- What it does: the stiff body of the vane that turns air pressure into torque in a small swing drive.
- Datum: middle of the chamber, z rearward. The chamber is 21 bore, z −7 to 7, with an 8 mm hole through each end wall.
- Shaft: 5.9 across, with four keyways at 90°, floors at radius 2.5, from z −8, open to the rear. Three are 1.2 wide; one, opposite the blade, is 1.6. No play allowed.
- Front bearing's inner ring: its face at z −9 is the axial stop.
- Fixed rubber lips run on the hub at 10 mm diameter.
- A soft seal is moulded over the blade and the hub's ends; it needs about 0.7 mm on each side within a 5.4 mm vane.
- Load: 8 bar, and 1.5 N m landing on cushions centred at radius 7, both ways.
- Quantity: 5,000 a year, 0 to 60 °C.

At 1.5 N m the cushion pushes with 1,465 / 7 = 209 N. The blade is 4 mm thick at the rear and tapers with the draft, 10.6 long. It bends at about 19 MPa at its root, where a 1.2 mm fillet eases the corner. Glass-filled nylon takes that, and moulding forms blade, hub and keys in one shot.

The hub is drafted 0.6 degrees one way only, so no parting line crosses the surface where the lips run. It is 12 long; beyond it, 7.7 mm necks leave room for the end seals. The front neck passes the 8 mm hole and stops on the bearing at z −9.

The keys are 0.05 wider than the keyways, which removes the play; their flanks bear about 30 MPa. The bore itself stands clear of the shaft, and four narrow ribs centre it, so the thin hub is not stretched. Tapered key noses start the press.

The model, in CadQuery:

```python
"""Vane core."""

import math
import cadquery as cq

EDGE = 0.2  # chamfer on outer edges
FINE_EDGE = 0.1  # the chamfer at the bore's front mouth widens the radius by this much
LEAD_IN = 0.3  # length of the chamfer at the bore's front mouth, and the taper on each side of a key's nose
BOSS_H = 2
CHAMBER_L = 14
FRONT_WALL = 5
CHAMBER_MID = FRONT_WALL + CHAMBER_L / 2
FRONT_WIDTH = 5
SPLINE_D = 5.9
SPLINE_PLAY = 0.06  # the vane's drafted bore stands clear and is not stretched: four keys carry the torque
LAND_W, LAND_CRUSH = 0.4, 0.02  # crush ribs between the keys centre the hub; they are this much under the shaft's diameter
KEYS = {0: 1.2, 90: 1.6, 180: 1.2, 270: 1.2}  # degrees from +X: width; the wide one, opposite the blade, lets the vane onto the shaft in one position only
KEY_FIT = 0.05  # the keys are this much wider than their keyways, so there is no backlash
KEYWAY_R, KEY_PLAY = 2.5, 0.05  # floor of the keyways, and the keys' play over it
KEY_START = 4
CONE_L = 0.8  # length of the keys' tapered noses
END_PLAY = 0.2  # the rear neck ends this far short of the rear end wall's face
CORE_L = CHAMBER_L - 2 * END_PLAY
SKIN = 0.7
DRAFT = 0.6
SLOPE = math.tan(math.radians(DRAFT))
CORNER_R = 0.5  # of the moulded cores
HUB_D, HUB_L = 10, 12  # bare and polished: the fixed lips run on it
NECK_D = 7.7
NECK_END = FRONT_WIDTH - BOSS_H - CHAMBER_MID  # stops on the front bearing's inner ring
BLADE_T, BLADE_L, BLADE_R = 4, 10.6, 8.8
BLADE_ROOT_R = 1.2


def turned(points):
    """A solid of revolution about Z, from the corners of its half section."""
    return cq.Workplane("XZ").polyline(points).close().revolve(360, (0, 0, 0), (0, 1, 0))


def hub_r(z):
    """The hub is drafted one way only, so that no parting line crosses it."""
    return HUB_D / 2 + z * SLOPE


def outline(z):
    """The drafted section of the blade and hub at a height; its fillets keep their centres."""
    inset = (BLADE_L / 2 - z) * SLOPE
    flank, tip_r = BLADE_T / 2 - inset, BLADE_R - inset
    root_x, tip_x = BLADE_T / 2 + BLADE_ROOT_R, BLADE_T / 2 - CORNER_R
    root_d, tip_d = hub_r(BLADE_L / 2) + BLADE_ROOT_R, BLADE_R - CORNER_R
    root_y, tip_y = -math.sqrt(root_d**2 - root_x**2), -math.sqrt(tip_d**2 - tip_x**2)
    # where the fillets meet the hub and the blade's tip
    root_k, tip_k = hub_r(z) / root_d, tip_r / tip_d
    return (
        cq.Workplane("XY", origin=(0, 0, z))
        .moveTo(-flank, root_y)
        .lineTo(-flank, tip_y)
        .tangentArcPoint((-tip_x * tip_k, tip_y * tip_k), relative=False)
        .threePointArc((0, -tip_r), (tip_x * tip_k, tip_y * tip_k))
        .tangentArcPoint((flank, tip_y), relative=False)
        .lineTo(flank, root_y)
        .tangentArcPoint((root_x * root_k, root_y * root_k), relative=False)
        .threePointArc((0, hub_r(z)), (-root_x * root_k, root_y * root_k))
        .tangentArcPoint((-flank, root_y), relative=False)
        .close()
        .val()
    )


bore, neck, rear, nose = (SPLINE_D + SPLINE_PLAY) / 2, NECK_D / 2, CORE_L / 2, KEY_START - CHAMBER_MID
mouth = bore - NECK_END * SLOPE
hub = turned([(mouth + FINE_EDGE, NECK_END), (neck - EDGE, NECK_END), (neck, NECK_END + EDGE), (neck, -HUB_L / 2), (hub_r(-HUB_L / 2), -HUB_L / 2),
              (hub_r(HUB_L / 2), HUB_L / 2), (neck, HUB_L / 2), (neck, rear), (bore + rear * SLOPE, rear), (bore, 0), (mouth, NECK_END + LEAD_IN)])
blade = cq.Solid.makeLoft([outline(-BLADE_L / 2), outline(BLADE_L / 2)], True)
core = (
    cq.Workplane(obj=blade)
    .cut(cq.Workplane("XY").cylinder(HUB_L, neck))
    .union(hub)
)
for angle, width in KEYS.items():  # keys, their noses tapered
    half = (width + KEY_FIT) / 2
    key = (
        cq.Workplane("YZ")
        .workplane(offset=KEYWAY_R + KEY_PLAY)
        .polyline([(LEAD_IN - half, nose), (half - LEAD_IN, nose), (half, nose + CONE_L), (half, rear), (-half, rear), (-half, nose + CONE_L)])
        .close()
        .extrude(SKIN)
    )
    core = core.union(key.rotate((0, 0, 0), (0, 0, 1), angle))
ribs = (  # crush ribs
    cq.Workplane("XY", origin=(0, 0, -HUB_L / 2))
    .polarArray(bore, 180 / len(KEYS), 360, len(KEYS))
    .rect(SKIN, LAND_W)
    .extrude(rear + HUB_L / 2)
    .cut(cq.Workplane("XY", origin=(0, 0, -HUB_L / 2)).circle((SPLINE_D - LAND_CRUSH) / 2).extrude(rear + HUB_L / 2))
)

result = core.union(ribs)
```
